- Joins the right forewing and hindwing of a flapping model to a servo arm.
- Datum: cloth's upper face, above the servo hub; x outboard, y forward, z up, in mm. Angles run from x toward y.
- The flap axis lies at z −3.4, heading −65°.
- The aluminium arm points along 25°, centred on that axis height. It is 2 thick and tapers from 6 wide at the hub to 4.6 at radius 21, with M2 threads at radii 12 and 21.
- Carbon rods: 1.2 mm at 66° and 1.0 mm at −101°, on lines through (8, 4); 1.5 mm at 39° and 1.0 mm at −25°, through (8, 1). All are glued in.
- Cloth is glued underneath.
- Load: 0.25 N m about the flap axis for seconds, 0.37 N m at stall.
- The wing must come off from the front with a screwdriver.
- 400 a year, without moulds.

Four rod directions above and an angled arm below make an awkward shape to mill, so the root is printed in PA12 powder. Its sockets are then drilled 0.1 mm over the rods and 8 to 13 mm deep.

The plate is 3.8 mm thick, and the arm round the 1.5 mm rod is 3.6 mm wide. If that arm took the whole load, 258 N mm over 8.3 mm³ gives 31 MPa, against about 45 MPa for the nylon. Stall would reach 46 MPa, where the root relies on the glued rod and its neighbour to share. Fillets of 2.5 to 5.5 mm join the rod arms.

A lug 14.2 mm long hangs below. Its groove, 1.5 mm deep, grips the servo arm by both edges with 0.1 mm play. Two screws pass through the 2 mm cheek from the front; 9 mm apart, they carry 28 N each at 0.25 N m.

CAD program (build123d, mm):

```python
"""Right wing root."""

import math
from build123d import *

RIGHT, LEFT = SIDES = 1, -1
STANDING, HANGING = (Align.CENTER, Align.CENTER, Align.MIN), (Align.CENTER, Align.CENTER, Align.MAX)
TOE = 25  # each shaft points back and outward by this angle
SKIN_H = 3.4  # the cloth's upper face above the flap axis
M2_HOLE = 2.2
ARM_T = 2
ARM_HUB_D = 6
ARM_TIP_D = 4.6
ARM_HOLES = (12, 21)  # tapped
LEAD_IN = 0.3
ROOT_T, ROD_Z, SOCKET_PLAY, DRILL_POINT = 3.8, 1.9, 0.1, 0.3
KNEE, FORK = (8, 4), (8, 1)
SOCKETS = {  # where the arm starts, its heading, length and width, the rod's diameter and how deep it goes
    "edge": (KNEE, 66, 27, 3.2, 1.2, 12),
    "spar": (FORK, 39, 17.5, 3.6, 1.5, 13),
    "outer": (FORK, -25, 12.5, 3.2, 1.0, 8),
    "inner": (KNEE, -101, 24.5, 3.2, 1.0, 12),
}
WEBS = {("edge", "spar"): 2.5, ("spar", "outer"): 5.5, ("outer", "inner"): 5}  # radii between the arms
LUG_R, LUG_DROP, LUG_CHEEK, LUG_SEAT, SEAT_PLAY = (9.3, 23.5), 4.2, 2, 1.5, 0.1  # under the root, with a groove that takes the arm by both edges


def heading(angle):
    return Vector(math.cos(math.radians(angle)), math.sin(math.radians(angle)), 0)


def across(y):
    """A sketch plane square to the servo's shaft; it extrudes toward the rear."""
    return Plane.XZ.offset(-y)


def mouth(name):
    start, angle, length = SOCKETS[name][:3]
    return Vector(start) + heading(angle) * length


def socket_way(name):
    return heading(SOCKETS[name][1])


def rod_d(name):
    return SOCKETS[name][4]


def socket_floor(name):
    return mouth(name) - socket_way(name) * SOCKETS[name][5] + Vector(0, 0, ROD_Z)


def meeting(start, direction, other_start, other_direction):
    """How far along one straight line it meets another."""
    return (other_start - start).cross(other_direction).Z / direction.cross(other_direction).Z


def arm_outline(play=0.0):
    """The servo arm, seen along its shaft."""
    hub, tip, reach = ARM_HUB_D / 2 + play, ARM_TIP_D / 2 + play, ARM_HOLES[-1]
    touch = heading(math.degrees(math.acos((hub - tip) / reach)))
    with BuildSketch(mode=Mode.PRIVATE) as outline:
        with BuildLine():
            a, b = (hub * touch.X, hub * touch.Y), (reach + tip * touch.X, tip * touch.Y)
            Line(a, b)
            ThreePointArc(b, (reach + tip, 0), (b[0], -b[1]))
            Line((b[0], -b[1]), (a[0], -a[1]))
            ThreePointArc((a[0], -a[1]), (-hub, 0), a)
        make_face()
    return outline.sketch


def flank(name, hand, along):
    """A point on the left (1) or right (-1) side of one of the root's arms."""
    start, angle, _, width = SOCKETS[name][:4]
    return Vector(start) + heading(angle) * along + heading(angle + 90) * (hand * width / 2)


def crotch(a, b):
    """Where the right side of one arm meets the left side of the next."""
    return flank(a, -1, meeting(flank(a, -1, 0), socket_way(a), flank(b, 1, 0), socket_way(b)))


ARM_FACE = Plane(Rot(0, 0, TOE) * Pos(0, 0, -SKIN_H) * across(ARM_T / 2).location)  # the floor of the arm's seat
LUG_HOLES = [ARM_FACE.location * Pos(r, 0) for r in ARM_HOLES]
side = RIGHT

names = list(SOCKETS)
corners = []
for name, following in zip(names, names[1:] + names[:1]):
    corners += [flank(name, 1, SOCKETS[name][2]), flank(name, -1, SOCKETS[name][2]), crotch(name, following)]
with BuildPart() as root:
    with BuildSketch() as plan:
        Polygon(*reversed(corners), align=None)
        for pair, radius in WEBS.items():
            fillet(plan.vertices().sort_by_distance(crotch(*pair))[0], radius)
    extrude(amount=ROOT_T)
    chamfer(root.faces().sort_by(Axis.Z)[-1].edges(), LEAD_IN)
    with BuildSketch(ARM_FACE.offset(-LUG_CHEEK)) as lug:
        with Locations((LUG_R[0], -LUG_DROP)):
            Rectangle(LUG_R[1] - LUG_R[0], LUG_DROP + SKIN_H, align=Align.MIN)
        chamfer(lug.vertices().group_by(Axis.Y)[0], LEAD_IN)
    extrude(amount=LUG_CHEEK + LUG_SEAT)
    for depth, play in ((LUG_SEAT, SEAT_PLAY), (LEAD_IN, SEAT_PLAY + LEAD_IN)):  # the arm's seat, and its lead-in
        with BuildSketch(ARM_FACE.offset(LUG_SEAT)):
            add(arm_outline(play))
            with Locations((LUG_R[1], 0)):
                Rectangle(2 * (LUG_R[1] - ARM_HOLES[-1]), ARM_TIP_D + 2 * play)
        extrude(amount=-depth, taper=45 * (depth == LEAD_IN), mode=Mode.SUBTRACT)
    with Locations(*LUG_HOLES):
        Hole(M2_HOLE / 2, LUG_CHEEK)
    for name in names:
        bore = (rod_d(name) + SOCKET_PLAY) / 2
        with Locations(Plane(socket_floor(name), z_dir=socket_way(name))):  # drilled for its rod
            Cylinder(bore, SOCKETS[name][5], align=STANDING, mode=Mode.SUBTRACT)
            Cone(0, bore, DRILL_POINT * 2 * bore, align=HANGING, mode=Mode.SUBTRACT)
            with Locations((0, 0, SOCKETS[name][5])):
                Cone(bore, bore + LEAD_IN, LEAD_IN, align=HANGING, mode=Mode.SUBTRACT)
    if side == LEFT:
        mirror(about=Plane.YZ, mode=Mode.REPLACE)

result = root.part
```
